Touch guard over the upper half of a heated valve body, up to 120 °C. Origin: the bore axis and the body's underside.
- Body: top at 72; radius 150 round the bore, front wall y −160, back wall y 225. It ends at x −160, where a removable bonnet with its own guard begins.
- A 285 mm flange is bolted on round the bore.
- Four spacers, 10 high, for M3 screws stand at (−130, −124), (−65, −150), (0, 166), (−131, 96).
- A heating mat 1.5 thick is stuck round the body's side wall wherever x is above −62, from height 8 to 64.
- The actuator's foot stands on top about a shaft at (−110, 154); from that shaft it covers −35 to 67 by ±55, turned 12°, and must pass.
- Back wall: plug at x −110 and earth screw at x −135, both at height 60, stay reachable.
- Front: a frame 70 mm square, x −150 to −80, height 1 to 71, passes through.
- A lower guard laps outside, up to 46, on eight 3 mm rivets at 36.5.
- 400 a year; no budget for injection moulds.

A guard over 400 mm long, at 400 a year and without an injection mould, points to thermoforming: one simple form, with all openings routed afterwards. The sheet is 2.5 mm flame-retardant polycarbonate, which softens only near 145 °C.

The wall stands about 6 to 7.5 mm off the body, less 1.5 mm where the heating mat lies, and the top rests on the 10 mm spacers. This air gap is what keeps the outside cool. Above the lap the wall leans in 3° so that it leaves the form, and the top edge has a 5 mm radius. The skirt reaches down to 27, which gives a 19 mm lap for the rivets.

The bore opening has a radius of 151.5, so flange and screws go in freely. The actuator's foot gets 1 mm all round. One 44 x 18 mm window serves both plug and earth screw. The frame's opening is 72 mm wide and open at the lower edge.

By themselves, the foot's opening and the bore opening would leave a strip between them, 25 mm long and at most 2.6 mm wide, that hangs on 0.07 mm of plastic near (−48, 144). It would break off under the router and leave a sharp point. So the two openings are joined: everything between them from x −72 to −42 is cut away, and the two corners left are rounded to 1.5 mm.

The shell stops 1.5 mm short of the joint, so the bonnet can be drawn off without it.

CAD program (FreeCAD, mm):

```python
"""Upper body shell."""

import FreeCAD as App
import Part
from FreeCAD import Vector
from math import acos, atan2, cos, hypot, radians, sin

BODY_H = 72
JOINT_X, FRONT_Y, BACK_Y = -160, -160, 225
PIVOT = Vector(-110, 154, 0)
PUMP_Z = 60
EARTH_X = -135  # screw for the installer's earth lead, beside the pumping port
ACTUATOR_TURN, FLANK_ANGLE, FLANK_OUT = 12, 56, 41


def flank(y, r):
    """The circle that touches the actuator's slanted flank."""
    return (FLANK_OUT - r - abs(y) * sin(radians(FLANK_ANGLE))) / cos(radians(FLANK_ANGLE)), y, r


def both_sides(half):
    return half + [(x, -y, r) for x, y, r in reversed(half)]


EAR_X, EAR_Y, EAR_R = 57, 12, 10
FOOT = both_sides([(-27, -25, 8), (-20, -49, 6), flank(-20, 35), flank(-30.5, -8.5), (EAR_X, -EAR_Y, EAR_R)])
JACKET = [(0, 0, 160), (-105, 135, 100), (-150, 135, 100), (-235, 0, 137), (-180, -30, 140), (-32, -30, 140)]
SHELL_T, SHELL_TOP, SHELL_EDGE, SHELL_GAP, OPENING_R = 2.5, 84.5, 5, 3, 151.5
UPPER = ((27, 0), (46, -0.3), (SHELL_TOP, -2.3))  # height, and how far the wall stands outside the outline
RIVET_Z = 36.5
RIVET_HOLE = 3.1
BACK_WINDOW = (PUMP_Z, (PIVOT.x + EARTH_X) / 2), (18, 44, 5)  # for the earth screw and the pumping port
BODY_RIVETS = [(-52, -175), (51, -157), (133, -97), (165, 0), (133, 97), (40, 170), (-50, 225), (-135, 240)]
BODY_SPACERS = [(-130, -124), (-65, -150), (0, 166), (-131, 96)]
BOX_AT = (-115, -175.5, 40)
HATCH_AT, HATCH = (0, -4), (72, 73, 5)  # opening for the frame; its middle counts from BOX_AT
FRAME_H = FRONT_Y - BOX_AT[1]
STRIP, STRIP_EDGE = (-72, -42, 130, 154), 1.5  # cut away to join the foot's opening to the bore opening: x and y from, to
CLEAR, SUNK = 3.4, 6.8
UP, DOWN = Vector(0, 0, 1), Vector(0, 0, -1)


def belt(circles, grow=0, z=0):
    """The wire of a belt that runs anticlockwise round the circles."""
    outs = []
    for (x0, y0, r0), (x1, y1, r1) in zip(circles, circles[1:] + circles[:1]):
        angle = atan2(y1 - y0, x1 - x0) - acos((r0 - r1) / hypot(x1 - x0, y1 - y0))
        outs.append(Vector(cos(angle), sin(angle), 0))
    arcs = []
    for i, (x, y, r) in enumerate(circles):
        before, after = outs[i - 1], outs[i]
        middle = (before + after).normalize()
        arcs.append([Vector(x, y, z) + out * (r + grow) for out in (before, middle, after)])
    edges = []
    for arc, onward in zip(arcs, arcs[1:] + arcs[:1]):
        edges += [Part.Arc(*arc).toShape(), Part.LineSegment(arc[2], onward[0]).toShape()]
    return Part.Wire(edges)


def jacket_form(levels, inset):
    """The solid inside the guard's outer skin, or inside its inner skin."""
    crown, crown_grow = levels[-1]
    crown -= inset
    steps = [(z + inset / 3, grow) for z, grow in levels[1:-1]]
    sections = [belt(JACKET, grow - inset, z) for z, grow in (levels[0], *steps, (crown, crown_grow))]
    form = Part.makeLoft(sections, True, True)
    return form.makeFillet(SHELL_EDGE - inset, [e for e in form.Edges if e.BoundBox.ZMin > crown - 0.1])


def window(x, y, z, width, depth, height, r):
    """A block with rounded corners that runs along Y, centred on x and z."""
    block = Part.makeBox(width, depth, height, Vector(x - width / 2, y, z - height / 2))
    return block.makeFillet(r, [e for e in block.Edges if e.BoundBox.YLength > depth / 2])


shell = jacket_form(UPPER, 0).cut(jacket_form(UPPER, SHELL_T))
shell = shell.cut(Part.makeBox(400, 800, 200, Vector(JOINT_X + SHELL_GAP / 2 - 400, -400, -50)))
shell = shell.cut(Part.makeCylinder(OPENING_R, 100))

width, height, r = HATCH
shell = shell.cut(window(BOX_AT[0] + HATCH_AT[0], BOX_AT[1], BOX_AT[2] + HATCH_AT[1], width, FRAME_H, height, r))

outline = belt(JACKET)
rivets = []
for x, y in BODY_RIVETS:
    near = Vector(x, y, 0)
    foot = outline.distToShape(Part.Vertex(near))[1][0][0]
    normal = (near - foot).normalize()
    rivets.append(Part.makeCylinder(RIVET_HOLE / 2, 10, foot + normal * 5 + UP * RIVET_Z, normal * -1))
shell = shell.cut(rivets)

actuator = Part.Face(belt(FOOT, 1)).extrude(UP * 20)
actuator.Placement = App.Placement(PIVOT + UP * BODY_H, App.Rotation(UP, ACTUATOR_TURN))
shell = shell.cut(actuator)

left, right, front, back = STRIP
shell = shell.cut(Part.makeBox(right - left, back - front, 20, Vector(left, front, BODY_H)))
corners = [e for e in shell.Edges if e.BoundBox.XMin > right - 0.1 and e.BoundBox.XMax < right + 0.1 and e.BoundBox.ZLength > SHELL_T / 2]
shell = shell.makeFillet(STRIP_EDGE, corners)

(z, x), (height, width, r) = BACK_WINDOW
shell = shell.cut(window(x, BACK_Y, z, width, 20, height, r))

for x, y in BODY_SPACERS:
    at = Vector(x, y, SHELL_TOP)
    hole = Part.makeCylinder(CLEAR / 2, 2 * SHELL_T, at, DOWN)
    sink = Part.makeCone(SUNK / 2, 0, SUNK / 2, at, DOWN)
    shell = shell.cut(hole.fuse(sink))

result = shell.removeSplitter()
Part.show(result)
```
